This plate closes the front of a bolted pack of electrolyser cells and must press on it evenly; 1,000 are needed a year, each under 1 kg, for a damp cabinet at 5 to 60 °C. From the plate's centre (x across, y up), eight M8 bolts pass at (±46, ±46), (0, ±46) and (±46, 0), pulling 1.8 kN each through 13 mm hexagon heads on the outside, while the pack may push back on only the central 72 mm square; insulating tubes of 10 mm outside and 8.5 mm bore surround the shanks and must start inside the plate, and a 118 mm square insulating sheet with 13 mm corners lies against the inner face. The lower edge stands on a shelf at y = −59 and takes two M4 screws from below at x = ±34, and the upper edge must stay below y = 62, where a cable lug begins.

Stiffness comes first, since eight bolts outside the cells try to bow the plate. Stainless 316 is nearly three times as stiff as aluminium and needs no paint in a damp cabinet. At 8 mm thick the plate weighs 0.84 kg; 12 mm would pass 1 kg. In the worst case the middle section carries 5.4 kN × 46 mm − 7.2 kN × 18 mm = 119 N m, about 115 MPa, against a yield of some 205.

It is milled from plate, 118 mm square. The 13 mm corners are concentric with the corner bolts and leave 7.8 mm of metal round them.

Each bolt hole is 8.4 mm, opened to 10.4 mm for the last 3 mm on the inner side. The tube sits in that step, and 5 mm of solid plate stays under the head. The two M4 holes enter the lower edge at mid-thickness, with 8 mm of thread and the core drilled to 11 mm for the tap. Outer edges have 0.6 mm chamfers.

The part in OpenSCAD (millimetres):

```openscad
// Front plate.

$fn = 96;

PLATE = 118;
PLATE_R = 13;
PLATE_T = 8;
PLATE_CHAMFER = 0.6;
BOLT_PITCH = 46;
BOLT_HOLE = 8.4;
SLEEVE_HOLE = 10.4;
SLEEVE_SEAT = 3;
// M4, for screws through slots in the shelf
FIXING_XS = [-34, 34];
FIXING_D = 4;
FIXING_L = 8;
FIXING_CORE = 3.3;
FIXING_DEPTH = 11;
BOLTS = [for (p = [[-1, 1], [0, 1], [1, 1], [1, 0], [1, -1], [0, -1], [-1, -1], [-1, 0]]) p * BOLT_PITCH];
eps = 0.01;

module rounded_square(size, r) {
    offset(r = r)
        square(size - 2 * r, center = true);
}

module chamfered_plate() {
    hull() {
        linear_extrude(PLATE_T)
            rounded_square(PLATE - 2 * PLATE_CHAMFER, PLATE_R - PLATE_CHAMFER);
        translate([0, 0, PLATE_CHAMFER])
            linear_extrude(PLATE_T - 2 * PLATE_CHAMFER)
                rounded_square(PLATE, PLATE_R);
    }
}

module fixing_hole() {
    translate([0, 0, -eps]) {
        cylinder(d = FIXING_CORE, h = FIXING_DEPTH + eps);
        cylinder(d = FIXING_D, h = FIXING_L + eps);
    }
}

module end_plate(hole) {
    difference() {
        chamfered_plate();
        for (p = BOLTS)
            translate([p[0], p[1], -eps])
                cylinder(d = hole, h = PLATE_T + 2 * eps);
        for (x = FIXING_XS)
            translate([x, -PLATE / 2, PLATE_T / 2])
                rotate([-90, 0, 0])
                    fixing_hole();
    }
}

difference() {
    end_plate(BOLT_HOLE);
    for (p = BOLTS)  // seats for the sleeves
        translate([p[0], p[1], -eps])
            cylinder(d = SLEEVE_HOLE, h = SLEEVE_SEAT + eps);
}
```
